Fairlead under a drone's winch drum; a hook hoisted too far must lift it with its swivel, 46 mm across. Datum: x = 0 at mid-drum, y = 0 on the plumb rope of the outer layer, z = 0 on top of two steel washers, 40 mm across, that carry the guide.

- Rope: 12 mm fibre, leaving at y = 0 or 12 and anywhere within x = ±126.
- Load: 2 kN rope pull at peak thrust, swinging 15 degrees, so 520 N sideways.
- Posts at (±164, 6): 12 mm up to z = 23, 16 mm above. The guide must rise 15 mm and stop on that step.
- Springs round the posts: 22.5 mm outside, lower ends at z = 8.
- Two M8 × 1 sensors ride on the guide and watch the washers from within 2 mm.
- A rope cutter lies on top: a bar 8 mm wide with M3 screws 272 mm apart. Its wire sweeps 37 mm from the bar's centre line, between arms 256 mm apart.
- Rain and grit; 50 a year.

The rope rubs here, so every edge that it meets must be round, and the strips beside a long slot must stay stiff. I mill it from 12 mm 7075 plate, 358 × 52 mm.

The slot is 250 × 30 mm, centred on y = 6 between the two rope layers. Its length keeps the rope between the cutter's arms. The lower edge, where a swinging rope bears, has R8 and the upper R3, which uses 11 of the 12 mm. The strip left beside the slot is 11 mm wide: 520 N × 250 / 8 over 172 mm³ is about 94 MPa.

Bores of 12.5 mm slide on the posts. Counterbores 4 mm deep seat the springs at z = 8, so the post's step at 23 stops the guide after 15 mm. Sensor threads lie 17 mm beside the posts, with their centres over the washers. The cutter's screws are at y = -16, from where its wire just reaches the slot's far side at 21.

CAD program (CadQuery, mm):

```python
"""Rope guide. A flared fairlead, the lowest thing that a swinging rope meets."""

import cadquery as cq

SPRING_PLAY = 0.5
ROPE_D = 12
GUIDE_W = 52
GUIDE_T = 12
GUIDE_EDGES = (8, 3)
GUIDE_SLOT = (ROPE_D / 2, 250, 30)  # middle, length, width: it takes both layers of rope, and its ends keep the rope between the cutter's arms
GUIDE_POST_X = 164  # the posts' washers lie outside the flare
GUIDE_POSTS = [(side * GUIDE_POST_X, GUIDE_SLOT[0]) for side in (1, -1)]
GUIDE_POST = (16, 12, 8.5)
GUIDE_PLAY = 0.5
GUIDE_SPRING, GUIDE_SPRING_SEAT = (2.8, 22.5, 7, 60), 4  # wire, outside, active coils and free length of a spring, 135 N each as fitted; then the depth of its seat
SENSOR_SPOTS = [(x, y - 17) for x, y in GUIDE_POSTS]
SENSOR_THREAD = (8, 1)
CUTTER_Y = -16
CUTTER_BOX = (256, 8, 10)
CUTTER_SCREWS = [(side * (CUTTER_BOX[0] / 2 + 8), CUTTER_Y) for side in (1, -1)]


guide = (
    cq.Workplane("XY")
    .center(0, GUIDE_SLOT[0])
    .rect(2 * (GUIDE_POST_X + 15), GUIDE_W)
    .extrude(GUIDE_T)
    .edges("|Z")
    .fillet(10)
)
slot = cq.Workplane("XY").center(0, GUIDE_SLOT[0]).slot2D(*GUIDE_SLOT[1:]).extrude(GUIDE_T)
guide = guide.cut(slot)

for end, radius in zip(("<Z", ">Z"), GUIDE_EDGES):
    rim = guide.faces(end).val().innerWires()[0]
    guide = guide.newObject(rim.Edges()).fillet(radius)

guide = (
    guide.faces(">Z")
    .workplane(origin=(0, 0, GUIDE_T))
    .pushPoints(GUIDE_POSTS)
    .cboreHole(GUIDE_POST[1] + GUIDE_PLAY, GUIDE_SPRING[1] + SPRING_PLAY, GUIDE_SPRING_SEAT)
    .pushPoints(SENSOR_SPOTS)
    .hole(SENSOR_THREAD[0])
    .pushPoints(CUTTER_SCREWS)
    .hole(3)
)

result = guide
```
